A classroom robot's front tray needs a lid that also traps an ultrasonic board behind the face; with y = 0 at the axle (rearward) and z = 0 at the chassis underside, the lid lies on a ledge at z 25.6, flush at z 28, in a recess 114 wide from y −92 to −37.5 with R25 front corners. It is lowered 2 mm rearward, past a 61 mm wide shelf starting at y −37.2, and slides into face pockets at x ±27.4, 3.6 wide and 1.6 deep; the board (45 x 20 x 1.6, front y −87.5, centre z 34) has pins back to y −82.1 and stands between ribs reaching x ±25.6, z 44. An M3 screw at (0, −45) clamps the lid under a cover whose inside, 57 wide, starts at y −47 and needs its leads let through, a 12 mm buzzer with pins 7.6 apart sits at (44.2, −53.8), nothing may show above the heart-shaped face (notch z 45.8), and a hand presses with 50 N; 200 a year.

Sliding forward is the only fastening the front edge gets, so two tongues, 3 mm wide, reach 1.3 mm into the face. The single screw passes an eye at the rear and stops the deck sliding back.

The plate is 2.4 mm thick, which fills the recess exactly. A hood rises to z = 48.2, notched in the middle to stay behind the heart. Inside it, a rib stands 0.3 mm behind each end of the board. The ribs' feet slope by 2 mm and push a leaning board upright as the deck slides in. Between them the hood is hollowed to a 1.6 mm rear wall, which clears the header pins by 0.8 mm.

It is printed in PETG, flat with the hood up. The hood's open front lets the support come out. The buzzer sits in a 13.6 mm counterbore, 1.2 mm deep, and the 9.2 mm hole below it centres the pins.

The part in FreeCAD (millimetres):

```python
"""Deck."""

import math
import FreeCAD as App
import Part
from FreeCAD import Vector

SIDES = (1, -1)  # left, right
PLAY = 0.3  # between printed pieces, each side
LEAD_IN = 0.4
PCB = 1.6
M3_CLEAR = 3.4
TRAY_HALF, TRAY_REAR, CORNER_R = 60, -37.5, 28
FACE_Y, RIM = -95, 3
DECK_Z, DECK_T = 28, 2.4
LEDGE_Z = DECK_Z - DECK_T
WALL = 2
FACE_IN = FACE_Y + RIM
NOTCH_Z = 45.8
EYE_Z = 34
POST_Y = -45
POST = 9
FACE_RIBS = [(-4.2, 4.2, EYE_Z + 4), (21.8, 25.6, EYE_Z + 10), (-25.6, -21.8, EYE_Z + 10)]  # x from, to, top
HOOD_HALF, HOOD_REAR, HOOD_TOP, HOOD_R, HOOD_NOTCH_HALF = 27.5, -79.7, 48.2, 5, 5.5
TONGUE_X, TONGUE_WIDE, TONGUE_LONG, DECK_SLIDE, HOOD_LEAD_IN = 27.4, 3, 1.6, 2, 2
BUZZER_AT = (44.2, -53.8)
BUZZER_SEAT = 13.6
BUZZER_PROUD = 5.3
BUZZER_HIGH, BUZZER_PINS = 6.5, 7.6
COVER_HALF, COVER_FRONT, COVER_CHAMFER = 30.5, -49, 5
SONAR_BOARD, SONAR_CAN, SONAR_PROUD = (45, 20), (16, 12), 4.5
SONAR_Y = FACE_Y - SONAR_PROUD + SONAR_CAN[1]  # front of its board


def span(x0, x1, y0, y1, z0, z1):
    """A block between the given faces."""
    return Part.makeBox(abs(x1 - x0), abs(y1 - y0), abs(z1 - z0), Vector(min(x0, x1), min(y0, y1), min(z0, z1)))


def prism(points, direction):
    """A polygon through the given points, extruded."""
    corners = [Vector(*p) for p in points]
    return Part.Face(Part.makePolygon(corners + corners[:1])).extrude(direction)


front = FACE_IN + PLAY
room_half, room_top = FACE_RIBS[1][1] + PLAY, EYE_Z + SONAR_BOARD[1] / 2 + 0.4

inset = RIM + PLAY
half = TRAY_HALF - inset
tray = span(-half, half, front, TRAY_REAR, LEDGE_Z, DECK_Z)
front_corners = [e for e in tray.Edges if e.CenterOfMass.y < front + 0.1 and abs(e.CenterOfMass.x) > half - 0.1]
tray = tray.makeFillet(CORNER_R - inset, front_corners)

hood = span(-HOOD_HALF, HOOD_HALF, front, HOOD_REAR, DECK_Z, HOOD_TOP)
top_corners = [e for e in hood.Edges if e.CenterOfMass.z > HOOD_TOP - 0.1 and abs(e.CenterOfMass.x) > HOOD_HALF - 0.1]
hood = hood.makeFillet(HOOD_R, top_corners)
hood = hood.cut(prism(
    [(0, front, NOTCH_Z), (HOOD_NOTCH_HALF, front, HOOD_TOP), (-HOOD_NOTCH_HALF, front, HOOD_TOP)],
    Vector(0, HOOD_REAR - front, 0),
))
deck = tray.fuse(hood).removeSplitter()

# Room for the ultrasonic board, with a rib behind each of its ends; the ribs' feet ramp a leaning board upright
rib = SONAR_Y + PCB + PLAY
room = prism(
    [
        (-room_half, front, LEDGE_Z),
        (-room_half, rib + HOOD_LEAD_IN, LEDGE_Z),
        (-room_half, rib, LEDGE_Z + 2 * HOOD_LEAD_IN),
        (-room_half, rib, room_top),
        (-room_half, front, room_top),
    ],
    Vector(2 * room_half, 0, 0),
)
deck = deck.cut(room)
deck = deck.cut(span(2 - SONAR_BOARD[0] / 2, SONAR_BOARD[0] / 2 - 2, front, HOOD_REAR - 1.6, LEDGE_Z, room_top))

# Tongues that slide into the face
tip = front - TONGUE_LONG
for side in SIDES:
    x = side * TONGUE_X - TONGUE_WIDE / 2
    tongue = prism(
        [(x, front, LEDGE_Z), (x, tip, LEDGE_Z), (x, tip, DECK_Z - 0.6), (x, tip + 0.6, DECK_Z), (x, front, DECK_Z)],
        Vector(TONGUE_WIDE, 0, 0),
    )
    deck = deck.fuse(tongue)
deck = deck.removeSplitter()

# Opening for the wires, notched so that the deck slides back past the shelf, and the eye for the front screw
open_half, open_front = COVER_HALF - WALL, COVER_FRONT + WALL
bevel = COVER_CHAMFER - WALL * (2 - math.sqrt(2))
opening = prism(
    [
        (-open_half, TRAY_REAR, LEDGE_Z),
        (-open_half, open_front + bevel, LEDGE_Z),
        (-open_half + bevel, open_front, LEDGE_Z),
        (open_half - bevel, open_front, LEDGE_Z),
        (open_half, open_front + bevel, LEDGE_Z),
        (open_half, TRAY_REAR, LEDGE_Z),
    ],
    Vector(0, 0, DECK_T),
)
deck = deck.cut(opening)
deck = deck.cut(span(-COVER_HALF - PLAY, COVER_HALF + PLAY, TRAY_REAR - DECK_SLIDE, TRAY_REAR, LEDGE_Z, DECK_Z))
deck = deck.fuse(Part.makeCylinder(POST / 2, DECK_T, Vector(0, POST_Y, LEDGE_Z))).removeSplitter()
deck = deck.cut(Part.makeCylinder(M3_CLEAR / 2, DECK_T, Vector(0, POST_Y, LEDGE_Z)))
deck = deck.cut(Part.makeCone(M3_CLEAR / 2, M3_CLEAR / 2 + LEAD_IN, LEAD_IN, Vector(0, POST_Y, DECK_Z - LEAD_IN)))

# Buzzer seat; the hole in its floor centres the pins
seat_deep = BUZZER_HIGH - BUZZER_PROUD
deck = deck.cut(Part.makeCylinder(BUZZER_PINS / 2 + 0.8, DECK_T, Vector(*BUZZER_AT, LEDGE_Z)))
deck = deck.cut(Part.makeCylinder(BUZZER_SEAT / 2, seat_deep, Vector(*BUZZER_AT, DECK_Z - seat_deep)))

result = deck.removeSplitter()
Part.show(result)
```
